This toothed ring turns a heavy indexing table. It sits on the edge of a steel disc and is driven by a steel worm; 120 are needed a year. Depths run back from the disc's rear face.

- Disc: 286.08 mm across, 6 thick; holes for eight M6 on a 272 mm circle, first at the top, and two 6 mm pins on 272 at 112.5° and 292.5°
- Worm: module 1.75, one start, right hand, 20° flanks, 31 mm pitch and 34.5 mm outer diameter; axis 173 mm from the wheel's, at depth 12
- Ratio 180:1; the worm can be set 0.5 mm closer
- 100 N m working, 200 peak, 340 if jammed; greased
- A 4 x 3 mm magnet faces rearward at radius 151, 35.2° left of the top
- Room: a 324 mm bore outside, a 212 mm hub inside from depth 5, a pipe from depth 20.5

Sliding under load against steel calls for bronze, and the disc lets me keep it to a ring. I start from centrifugally cast tube.

The ratio gives 180 teeth and a 315 mm pitch circle. The face is 14 mm wide and throated to a 13.75 mm radius, so the teeth wrap round the worm. They are cut with 0.14 mm of backlash, which the worm's setting takes up. A hob shaped like the worm is fed in radially. The rim is held on its own seat and on the face that meets the disc for this, so the teeth run true to the disc.

The 286 mm bore is 0.08 mm smaller than the disc. Warming the rim by 60 °C opens it about 0.3 mm, and it drops on. A 10 mm web behind the disc holds the M6 threads and the pins. At the middle of the face 8 mm of bronze remains under the tooth roots. The magnet's pocket is in the rear face.

CAD program (CadQuery, mm):

```python
"""Wheel rim. Depths run along y, and the disc's rear face lies at y = 33; z points to the top, and x to the right as seen from the front."""

import math
import cadquery as cq

MODULE, TEETH, PRESSURE_ANGLE = 1.75, 180, 20
WORM_PITCH_D = 31
BACKLASH = 0.14  # as cut; setting the worm 0.2 closer takes it up
CROWN = 0.015  # off each flank at the wheel's faces, so that the teeth bear inside them with the worm 0.1 off their middle
ROOT_CORNER = 0.15  # how far the wheel's flanks draw in under the worm's tip
LEAD = math.pi * MODULE
WORM_TIP_D, WORM_ROOT_D = WORM_PITCH_D + 2 * MODULE, WORM_PITCH_D - 2.5 * MODULE
WHEEL_PITCH_D = MODULE * TEETH
WHEEL_D, THROAT_R, HOB_TIP_R = WHEEL_PITCH_D + 6, WORM_PITCH_D / 2 - MODULE, WORM_TIP_D / 2 + MODULE / 4
CENTRES = (WHEEL_PITCH_D + WORM_PITCH_D) / 2
WORM_Y = 45
FLANGE_Y = 27
CENTRE_D = 286
CENTRE_T = 6
CENTRE_Y = FLANGE_Y + CENTRE_T
WHEEL_FACE, RIM_LIP, RIM_HUB_D, RIM_BORE_D, RIM_WEB, RIM_BACK_D, RIM_CIRCLE = 14, 3, 295, 258, 10, 294, 272
TEETH_FROM, TEETH_TO = WORM_Y - WHEEL_FACE / 2, WORM_Y + WHEEL_FACE / 2
MAGNET_D, MAGNET_T, MAGNET_R = 4, 3, 151
SENSOR_X = -87
POINT = math.tan(math.radians(31))  # a 118 degree drill point's height over its radius
MOUTH = 0.3  # lead-in of tapped and reamed holes


def about_y(d, count, first=0):
    """Points (x, z) on a circle round the table's axis, clockwise from the top."""
    return [(d / 2 * math.sin(a), d / 2 * math.cos(a)) for a in (math.radians(first + 360 * k / count) for k in range(count))]


GRIP = 0.03
RIM_Y, WEB_Y = CENTRE_Y - RIM_LIP, CENTRE_Y + RIM_WEB
RIM_ROWS = [(CENTRE_D, RIM_Y), (RIM_HUB_D, RIM_Y), (RIM_HUB_D, TEETH_FROM), (WHEEL_D, TEETH_FROM), (WHEEL_D, TEETH_TO),
            (RIM_BACK_D, TEETH_TO), (RIM_BACK_D, WEB_Y), (RIM_BORE_D, WEB_Y), (RIM_BORE_D, CENTRE_Y), (CENTRE_D, CENTRE_Y)]
THREAD_D, DOWEL_D, MAGNET_HOLE_D = 6, 6 - GRIP, MAGNET_D + 0.1
HOME_ANGLE = math.degrees(math.asin(SENSOR_X / MAGNET_R))  # the magnet's place, 35.2 degrees left of the top


def wheel_flank(off, side, r):
    """The point of the wheel that the worm's flank touches at its radius r, so far off the wheel's middle plane; the gap lies at the bottom."""
    slope, pitch_r, height = math.tan(math.radians(PRESSURE_ANGLE)), WORM_PITCH_D / 2, math.sqrt(r**2 - off**2)
    half = (LEAD / 2 + BACKLASH) / 2 + CROWN * (2 * off / WHEEL_FACE) ** 2 - (r - pitch_r) * slope
    on_worm = side * half - MODULE / 2 * math.asin(off / r)
    in_mesh = (pitch_r - height) / (MODULE / 2 * off / r**2 - side * slope * height / r)
    turn, z = (in_mesh - on_worm) / (WHEEL_PITCH_D / 2), height - CENTRES
    return cq.Vector(in_mesh * math.cos(turn) + z * math.sin(turn), WORM_Y + off, z * math.cos(turn) - in_mesh * math.sin(turn))


def wheel_root_r(off):
    return CENTRES - math.sqrt(HOB_TIP_R**2 - off**2)


def tooth_gap(off):
    """The section of one gap, with the round corners of its root."""
    radii = (WORM_ROOT_D / 2, WORM_PITCH_D / 2, WORM_TIP_D / 2)
    down, up = [wheel_flank(off, -1, r) for r in radii], [wheel_flank(off, 1, r) for r in reversed(radii)]
    left, right = (cq.Vector(p.x + side * ROOT_CORNER, p.y, -wheel_root_r(off)) for p, side in ((down[-1], 1), (up[0], -1)))
    root = cq.Edge.makeBezier([down[-1], left, left, right, right, up[0]])
    return cq.Wire.assembleEdges(
        [cq.Edge.makeThreePointArc(*down), root, cq.Edge.makeThreePointArc(*up), cq.Edge.makeLine(up[-1], down[0])]
    )


rim = (
    cq.Workplane("XY")
    .polyline([(d / 2, y) for d, y in RIM_ROWS])
    .close()
    .revolve(360, (0, 0, 0), (0, 1, 0))
)
rim = rim.faces("<Y").edges().chamfer(0.5)
rim = rim.edges(cq.selectors.RadiusNthSelector(0)).chamfer(0.5)  # the bore
rim = rim.faces(">Y").edges(cq.selectors.RadiusNthSelector(0)).chamfer(0.3)

throat = cq.Workplane("XY").moveTo(CENTRES, WORM_Y).circle(THROAT_R).revolve(360, (0, 0, 0), (0, 1, 0))
rim = rim.cut(throat)

# screw threads and dowel holes, from the web's front
web_front = cq.Workplane("XZ", origin=(0, CENTRE_Y, 0))
rim = (
    rim.copyWorkplane(web_front)
    .pushPoints(about_y(RIM_CIRCLE, 8))
    .cskHole(THREAD_D, THREAD_D + 2 * MOUTH, 90)
)
rim = (
    rim.copyWorkplane(web_front)
    .pushPoints(about_y(RIM_CIRCLE, 2, 112.5))
    .cskHole(DOWEL_D, DOWEL_D + 2 * MOUTH, 90)
)

magnet_x, magnet_z = about_y(2 * MAGNET_R, 1, HOME_ANGLE)[0]
magnet_hole = (
    cq.Workplane("XY", origin=(magnet_x, TEETH_TO, magnet_z))
    .polyline([(0, 0), (MAGNET_HOLE_D / 2, 0), (MAGNET_HOLE_D / 2, -MAGNET_T), (0, -MAGNET_T - POINT * MAGNET_HOLE_D / 2)])
    .close()
    .revolve(360, (0, 0, 0), (0, 1, 0))
)
rim = rim.cut(magnet_hole)

gap = cq.Solid.makeLoft([tooth_gap((WHEEL_FACE + 1) * k / 6) for k in range(-3, 4)])
gaps = [gap.moved(cq.Location((0, 0, 0), (0, 1, 0), 360 * k / TEETH)) for k in range(TEETH)]

result = rim.cut(cq.Workplane("XY").newObject(gaps), clean=False)
```
